We need the top cover of a small indoor quadcopter, 30,000 a year. It hides the flight board and is what buyers see first. Origin on the floor under the craft's centre, x to the rear.

It stands on a deck at z 24.8, round locating ribs with outer faces at y ±16.5, between four round guards of 32 mm radius centred at x ±43, y ±41. Posts at x -43.2 and 39.8, y 0, end at z 26.8 in recesses 3.3 mm wide; 1.4 mm screws come up through them to z 29.9. Wiring grooves 3.2 wide and 1 high pass under its edge at x -40.7 and 36.7, on both sides. An 0.8 mm aerial runs along y -4.7 at z 36, from x 0 to -20, and needs steadying. A 4.6 mm button at x 7 has a 6.4 mm flange with its top at z 36, and ends at z 38.9. The barometer inside must feel outside pressure. A hand presses on top with 20 N.

The cover has to be light, take 20 N and look good, so it is a 0.95 mm ABS shell, injection moulded and sprayed. An arched crown carries the hand's push down into the skirt on the deck.

The ribs and the guards set the plan. The skirt is 17.8 mm to each side in the middle, just outside the ribs, and draws in to 9.9 mm at x -34, where the guard starts at 10.3 mm. Each flank is scooped.

Two 3 mm bosses drop into the posts' recesses, which centre them, and take the screws in 1.1 mm pilots. The button's hole is 5.1 mm wide. The collar round it ends at z 36.5, so it holds the flange captive with 0.5 mm of float and never presses the switch.

A fork with a 1 mm slot comes down over the aerial at x -12. Notches 3.65 mm wide clear the wiring grooves, and a 1 mm port in each shoulder lets the barometer breathe.

The model, in build123d:

```python
"""Canopy."""

import functools
import math
from build123d import *

AXIS_X = 43
AXIS_Y = 41  # half the track
WALL, DRAFT, PLAY = 0.9, 1, 0.15  # mouldings hold 0.1
FRONT, REAR = -1, 1
LEFT, RIGHT = -1, 1
CORNERS = [(FRONT, LEFT), (FRONT, RIGHT), (REAR, RIGHT), (REAR, LEFT)]
LIGHT_AT = {FRONT: 86, REAR: 101}  # where the leads of the light strip in each guard leave its rim, for the wiring grooves
RIM_R = 32
BAND_Z = 24.8
GROOVE_W, GROOVE_H, GROOVE_L = 1.4, 1, 3.8  # for the strip's leads
DECK_Z = BAND_Z
BOSS_D = 3.2
PILOT = 1.1
CANOPY_SCREWS = (-43.2, 39.8)
POST_TOP = 26.8
CANOPY = [(-49.3, 3.4, 2.4, 1.6, 28.4), (-47.8, 5.1, 3.6, 2.3, 29.7), (-45.4, 6.5, 4.7, 3.0, 31.1), (-41, 8.0, 5.9, 3.8, 33.0), (-34, 9.9, 7.7, 4.6, 35.1), (-27, 12.7, 8.6, 5.2, 37.0),
          (-20, 15.6, 8.9, 5.6, 38.4), (-12, 17.6, 9.0, 5.9, 39.3), (-4, 17.8, 8.7, 6.0, 39.6), (4, 17.8, 8.0, 6.0, 39.3), (13, 17.4, 7.3, 5.7, 38.2), (23, 14.4, 6.6, 5.1, 36.3),
          (33, 10.0, 5.4, 4.2, 34.1), (39.5, 7.9, 4.6, 3.5, 32.6), (42.6, 6.3, 3.9, 2.8, 31.1), (44.4, 3.8, 2.5, 1.7, 28.4)]
SKIRT_Z, SKIRT_ARCH, ARCH_X, ARCH_W = 26.4, 0.6, 2, 11
CREASE, CROWN, CANOPY_WALL = 0.69, 0.95, 0.95
SCOOP_X, SCOOP_Y, SCOOP_Z, SCOOP_R, SCOOP_L, SCOOP_FALL = -7, 17.85, 37.7, 9, 64, 1.25
PORT_X, PORT_Y, PORT_D = 17.3, 11.8, 1
BUTTON_X = 7
BUTTON_D = 4.6
BUTTON_FLANGE = 35.1
BUTTON_FLOAT = 0.5
BOARD_Z, BOARD_T = 26.5, 0.8  # the flight board's underside and thickness; the aerial rises from its top
BOARD_TOP = BOARD_Z + BOARD_T
AERIAL = (3.1, -4.7)
AERIAL_D = 0.8
AERIAL_RISE = 8.7
AERIAL_FORK_X = -12
UP = (Align.CENTER, Align.CENTER, Align.MIN)
SLOPE = math.tan(math.radians(DRAFT))


def corner(end, side, azimuth=0):
    """A rotor's axis on the floor, turned to an azimuth of the left side or to its mirror image."""
    return Location((end * AXIS_X, side * AXIS_Y, 0), (0, 0, -side * azimuth))


def block(x0, x1, width, z0, z1, draft=DRAFT, y=0):
    """A block that is x0 to x1 long and so wide at z0, and narrows toward z1."""
    with BuildPart() as body:
        with BuildSketch(Plane.XY.offset(z0)):
            with Locations(((x0 + x1) / 2, y)):
                Rectangle(x1 - x0, width)
        extrude(amount=z1 - z0, taper=draft)
    return body.part


def canopy_row(x):
    """The canopy's sizes at x, on a smooth curve through its rows."""
    rates = [[(v - u) / (b[0] - a[0]) for u, v in zip(a, b)] for a, b in zip(CANOPY, CANOPY[1:])]
    slopes = [rates[0], *([2 * p * q / (p + q) if p * q > 0 else 0 for p, q in zip(a, b)] for a, b in zip(rates, rates[1:])), rates[-1]]
    k = max(0, min(sum(row[0] <= x for row in CANOPY) - 1, len(CANOPY) - 2))
    h = CANOPY[k + 1][0] - CANOPY[k][0]
    t = (x - CANOPY[k][0]) / h
    return [(1 + 2 * t) * (1 - t) ** 2 * a + t * (1 - t) ** 2 * h * p + t * t * (3 - 2 * t) * b + t * t * (t - 1) * h * q for a, b, p, q in zip(CANOPY[k], CANOPY[k + 1], slopes[k], slopes[k + 1])]


def scoop(depth):
    """The barrel that hollows the canopy's right flank."""
    with BuildPart() as barrel:
        with BuildSketch():
            with BuildLine():
                r, end = SCOOP_R + depth, SCOOP_L / 2
                ThreePointArc((-end, r - SCOOP_FALL), (0, r), (end, r - SCOOP_FALL))
                Polyline((end, r - SCOOP_FALL), (end, 0), (-end, 0), (-end, r - SCOOP_FALL))
            make_face()
        revolve(axis=Axis.X)
    return barrel.part.moved(Location((SCOOP_X, SCOOP_Y, SCOOP_Z)))


@functools.cache
def canopy_body(depth=0.0):
    """The canopy as a solid, so far inside its skin: skirt, shoulders, spine and crown, less the two scoops."""
    first, last, count, sections = CANOPY[0][0] + depth, CANOPY[-1][0] - depth, 25, []
    for k in range(count):
        x = first + (last - first) * (0.35 * k / (count - 1) + 0.65 * (1 - math.cos(math.pi * k / (count - 1))) / 2)
        _, skirt, crease, crown, crest = canopy_row(x)
        ahead, behind = canopy_row(x + 0.2), canopy_row(x - 0.2)
        dy, dz = (depth * min(math.hypot(1, (ahead[i] - behind[i]) / 0.4), 1.4) for i in (1, 4))
        rise, floor, shoulder = crest - SKIRT_Z, DECK_Z - depth, SKIRT_Z + SKIRT_ARCH * math.exp(-((x - ARCH_X) / ARCH_W) ** 2)
        a, b = Vector(x, skirt - dy, floor), Vector(x, skirt - dy - (shoulder - floor) * SLOPE * 1.5, shoulder - 0.4 * dz)
        c, d = Vector(x, crease - 0.8 * dy, SKIRT_Z + CREASE * rise - 0.62 * dz), Vector(x, crown - 0.55 * dy, SKIRT_Z + CROWN * rise - 0.97 * dz)
        bulge = lambda p, q, part: (p + q) / 2 + Vector(0, (q - p).Z, -(q - p).Y) * part
        flip = lambda p: Vector(p.X, -p.Y, p.Z)
        with BuildLine() as section:
            Line(flip(a), a)
            Line(a, b)
            Spline(b, bulge(b, c, 0.05), c)
            Spline(c, bulge(c, d, 0.05), d)
            Spline(d, (x, 0, crest - dz), flip(d))
            Spline(flip(d), flip(bulge(c, d, 0.05)), flip(c))
            Spline(flip(c), flip(bulge(b, c, 0.05)), flip(b))
            Line(flip(b), flip(a))
        sections.append(Face(section.wire()))
    with BuildPart() as body:
        loft(sections)
        add([scoop(depth), scoop(depth).mirror(Plane.XZ)], mode=Mode.SUBTRACT)
    return body.part


def skirt_notches():
    """The ways of the strips' leads under the canopy's skirt"""
    return [block(RIM_R - 0.5, RIM_R + GROOVE_L, GROOVE_W + 2 * WALL + 3 * PLAY, DECK_Z - 0.5, DECK_Z + GROOVE_H + PLAY).moved(corner(end, side, LIGHT_AT[end])) for end, side in CORNERS]


@functools.cache
def make_canopy():
    with BuildPart() as inside:
        # Screw bosses at nose and tail, and the collar round the button
        with Locations(*[(x, 0, POST_TOP) for x in CANOPY_SCREWS]):
            Cone(BOSS_D / 2 - 0.1, BOSS_D / 2, 7, align=UP)
        with Locations((BUTTON_X, 0, BUTTON_FLANGE + WALL + BUTTON_FLOAT)):
            Cone(BUTTON_D / 2 + 1.1, BUTTON_D / 2 + 1.2, 4, align=UP)
        # A fork comes down over the aerial and steadies it
        y, z, gap = AERIAL[1], BOARD_TOP + AERIAL_RISE, AERIAL_D / 2 + 0.1
        with BuildSketch(Plane.YZ.offset(AERIAL_FORK_X - WALL / 2)):
            with BuildLine():
                Polyline((y - 4, z - 1.6), (y - gap - 0.8, z - 1.6), (y - gap - 0.02, z - 0.4), (y - gap, z + gap), (y + gap, z + gap), (y + gap + 0.02, z - 0.4), (y + gap + 0.8, z - 1.6),
                         (y + gap + 1.4, z - 1.6), (y + gap + 1.5, z + 4), (y - 4, z + 4), close=True)
            make_face()
        extrude(amount=WALL)
        add(canopy_body(CANOPY_WALL / 2), mode=Mode.INTERSECT)
    with BuildPart() as canopy:
        add(canopy_body())
        add(canopy_body(CANOPY_WALL), mode=Mode.SUBTRACT)
        add(inside.part)
        for x in CANOPY_SCREWS:
            with Locations((x, 0, POST_TOP)):
                Cylinder(PILOT / 2, canopy_row(x)[4] - 1.05 - POST_TOP, align=UP, mode=Mode.SUBTRACT)
        with Locations((BUTTON_X, 0, BUTTON_FLANGE)):
            Cylinder(BUTTON_D / 2 + 0.25, 6, align=UP, mode=Mode.SUBTRACT)
        # A small port in each shoulder lets the barometer breathe
        with Locations(*[(PORT_X, side * PORT_Y, SKIRT_Z) for side in (LEFT, RIGHT)]):
            Cylinder(PORT_D / 2, 8, align=UP, mode=Mode.SUBTRACT)
        add(skirt_notches(), mode=Mode.SUBTRACT)
    return canopy.part


result = make_canopy()
```
